- One of 32 segments that pass current from the brushes to the armature of a 90 V motor. Datum: the shaft's axis and the bar's rear end.
- Brushes: 16 mm along the shaft, from 2 to 18 mm ahead of the datum, on a track of 56 mm diameter. Their holders come within 2 mm of the track and reach 22 mm ahead of the datum.
- Neighbouring bars: separated by flat mica, 0.8 mm thick.
- Winding: two wire ends of 1.18 mm, one above the other, arrive from the front and are fused to the bar, clear of the track.
- Inside: an insulating hub is moulded round the bars. It needs all the room within 21 mm radius, and must hold each bar against 7 N outward at 1,925 rpm.
- Current: 9 A mean at most, or 12.6 A rms from a thyristor controller.
- At 3,000 motors a year, 96,000 bars.

Almost every feature of this bar runs along its length, so it is sawn from a drawn profile, which suits 96,000 a year. Copper ETP conducts well and can be fused to the wires.

The flanks lean so that the 0.8 mm gaps stay parallel, and flat mica fills them. Inward, a dovetail widens from 1.5 mm at 24.5 mm radius to 2.4 mm at 22.2 mm. The moulding locks behind it; the neck bears 7 N / (1.5 × 34 mm²) = 0.14 MPa.

The wires need a place outside the track. The profile therefore reaches 30.5 mm radius, with a slot 1.3 mm wide and 2.4 mm deep for two wires of 1.18 mm. Turning the first 29 mm down to 28 mm radius makes the track and leaves a 5 mm riser in front, beyond the brush holder. The slot's floor is at 28.1 mm, so turning removes it completely from the track. This cut is made on the finished armature, on all bars at once, so that the track runs true.

The part in CadQuery (millimetres):

```python
"""Commutator bar. Turning the brush track leaves the slotted riser standing."""

from math import cos, pi, tan
import cadquery as cq

BARS = 32
COMM_D = 56
BAR_L = 34
BAR_GAP = 0.8
TRACK_L = 29
RISER_D = 61
RISER_SLOT = (2.4, 1.3)
BAR_ROOT, DOVETAIL_R, DOVETAIL_W = 24.5, 22.2, (1.5, 2.4)


def bar_section():
    """The drawn copper profile: dovetail, wedge, and a slot along its back."""
    (neck, foot), lean = DOVETAIL_W, pi / BARS
    half = [(DOVETAIL_R, foot / 2), (BAR_ROOT, neck / 2), *[(r, r * tan(lean) - BAR_GAP / 2 / cos(lean)) for r in (BAR_ROOT, RISER_D)]]
    outline = [(x, -y) for x, y in half] + half[::-1]
    return (
        cq.Sketch()
        .polygon([*outline, outline[0]])
        .circle(RISER_D / 2, mode="i")
        .push([(RISER_D / 2, 0)])
        .rect(2 * RISER_SLOT[0], RISER_SLOT[1], mode="s")
        .reset()
    )


def make_ring(bore, outside, width):
    return cq.Workplane("XY").circle(outside / 2).circle(bore / 2).extrude(width)


bar = (
    cq.Workplane("XY")
    .placeSketch(bar_section())
    .extrude(BAR_L)
    .cut(make_ring(COMM_D, 2 * RISER_D, TRACK_L))
)

result = bar
```
